- Bearing for a small hand lever that swings 8° and must stay free when its screw is fully tight.
- The sleeve stands on a 2.5 mm plate, round a 3.7 mm hole. An M3 x 20 socket screw passes through sleeve and plate and must enter the thread behind by 4 mm.
- Lever: 13.5 mm thick, 6 mm bore; at the front a recess 8.5 mm wide and 1.2 mm deep. The sleeve also keeps the lever from coming off forward.
- End play of the lever: 0.1 to 0.3 mm.
- Load: a 125 N pinch and a 74 N spring force at right angles, 145 N together.
- Indoor air, no oiling.
- 20,000 a year.

The screw settles the length: 20 - 4 - 2.5 = 13.5 mm. The tight screw then clamps sleeve and plate, and the lever hangs free between them.

An 8 mm flange, 1 mm thick, sits in the lever's recess and holds it on. Under the flange the barrel is 12.5 mm long, while the lever measures 12.3 mm there, so the end play is 0.2 mm. The barrel is 5.94 mm for a running fit in the 6 mm bore, and the hole is 3.1 mm for the M3 screw.

Pressure on the barrel is low, 145 / (5.94 x 12.3) = 2 MPa, so no bush or hardening is needed. Free-cutting steel 11SMnPb30 is turned from bar, parted off and faced to length, since length sets the play. Nickel plating keeps off rust. The outer rims have 0.2 mm chamfers.

CAD program (CadQuery, mm):

```python
"""Pivot sleeve."""

import cadquery as cq

RUNNING_PLAY = 0.06
FINE_EDGE = 0.2
PLATE_T = 2.5
BLOCK_T = 16
FLANGE_D = 8
PIVOT_D = 6
FLANGE_T = 1
SLEEVE_BORE = 3.1
ARM_T = BLOCK_T - PLATE_T
SLEEVE_D = PIVOT_D - RUNNING_PLAY

sleeve = (
    cq.Workplane("XY")
    .circle(SLEEVE_D / 2)
    .extrude(ARM_T)
    .faces(">Z")
    .workplane()
    .circle(FLANGE_D / 2)
    .extrude(-FLANGE_T)
)
sleeve = sleeve.faces("<Z or >Z").edges().chamfer(FINE_EDGE)
sleeve = sleeve.faces(">Z").workplane().hole(SLEEVE_BORE)

result = sleeve
```
